- Keeps dust and hair out of a plain shaft bearing, just above a sweeping brush. Two in each robot, so 200,000 a year.
- The shaft hangs down, is 9.8 mm in diameter and turns at 150 rpm.
- Above: the fixed end face of the bearing's boss, a flat ring from 10.8 to 16.5 mm in diameter.
- Below, 2.0 mm from that face: a collar that turns with the shaft, from 17.4 to 21.2 mm in diameter.
- The shaft has end play: from there it can drop 0.2 mm and rise 0.15 mm, so the gap is 1.85 to 2.2 mm. The brush's weight keeps it down.
- The drive has only 0.05 N m, so drag must stay small.
- Fluff, grit and some damp; a little oil from the bearing.
- It is put on by hand before the brush, and can be changed with it.

At 150 rpm a rubber lip would take too much of the 0.05 N m, and it needs a fine shaft surface. Felt gives way, holds a little of the bearing's oil and catches fluff, so a plain die-cut ring is enough.

It is 2.5 mm thick, in soft felt. At 2 mm, equal to the nominal gap, it would be too thin: the brush's weight opens the gap to 2.2 mm, and the 0.2 mm left over would let hair in. The collar begins 0.45 mm outside the boss, so the felt isn't clamped flat: the boss's edge and the collar's bend it by 0.3 mm, and it seals along both. Even if that took 20 kPa on the boss's whole face of 122 mm², it is 2.4 N, and with a friction of 0.3 at the boss's edge, 8.25 mm out, it takes 0.006 N m, an eighth of what the drive has. The outer diameter of 20 mm covers the boss's whole face and lies 1.3 mm over the collar all round, which carries it. It also stays inside the collar's 21.2 mm edge, where hair would otherwise pull at it.

The bore is 10.2 mm, 0.2 mm clear of the shaft all round. So the washer seals on its faces and the shaft doesn't drag it along by the bore.

The model, in CadQuery:

```python
"""Felt washer."""

import cadquery as cq

BUSH = (10, 13, 4)


def make_felt_washer():
    """Drawn free; the boss and the brush's collar bend it into a gap of at most 2.2."""
    return cq.Workplane("XY").circle(20 / 2).circle((BUSH[0] + 0.2) / 2).extrude(2.5)


result = make_felt_washer()
```
